A 10 mm pinion shaft in a crawler's drive turns in two ball bearings, a 6900 of 22 mm outside diameter and a 6200 of 30 mm, and this piece stops the 6900's outer ring from moving toward the 6200. From the rear face of the 6900, that bearing ends at 6 mm and the 6200 begins at 19 mm, and between them runs a straight 22 mm bore in an aluminium bulkhead. The 6200's outer ring rests on the floor of its own 30 mm seat, at 19 mm. End loads stay below 150 N, the place is dry and lightly greased, and the yearly need is 300.

A shoulder left in the bulkhead could do this job, but it would interrupt the 22 mm bore. A separate sleeve lets that bore run straight through.

The gap gives a length of 13 mm. The outside is 22.04 mm, a press fit, so the sleeve stays put when a bearing is drawn. That grip also carries the end load, since the 6200's outer ring is about 25 mm inside and the sleeve can't lean on it. An interference of 0.04 mm gives about 12 MPa over 857 mm², which at a friction of 0.1 holds about 1 kN against the 150 N. I turn it from 6061, which expands with the aluminium round it and keeps that grip when the drive is warm.

The bore is 19 mm. The 1.5 mm wall then touches the 6900 only on its outer ring and stands 4.5 mm clear of the shaft. Its end has about 78 mm², so 150 N is 1.9 MPa. Chamfers of 0.3 mm on both outer edges lead it into the bore.

The model, in CadQuery:

```python
"""Bearing sleeve. Pressed into the bulkhead as a stop for the 6900's outer ring, so that both seats are bored from the front.

z = 0 is its rear end, 6 mm ahead of the 6900's rear face; z runs toward the 6200.
"""

import cadquery as cq

TIGHT = 0.04
PINION_WALL = (104, 132)
PINION_BEARINGS, PINION_SEATS = (PINION_WALL[0], PINION_WALL[1] - 9), (22, 30)  # a 6900 at the rear, a 6200 behind the pinion

SLEEVE_X = PINION_BEARINGS[0] + 6
SLEEVE_R, SLEEVE_L = (PINION_SEATS[0] + TIGHT) / 2, PINION_BEARINGS[1] - SLEEVE_X

sleeve = (
    cq.Workplane("XY")
    .circle(SLEEVE_R)
    .extrude(SLEEVE_L)
    .faces("<Z or >Z")
    .edges()
    .chamfer(0.3)
    .cut(cq.Workplane("XY").circle(9.5).extrude(SLEEVE_L))
)

result = sleeve
```
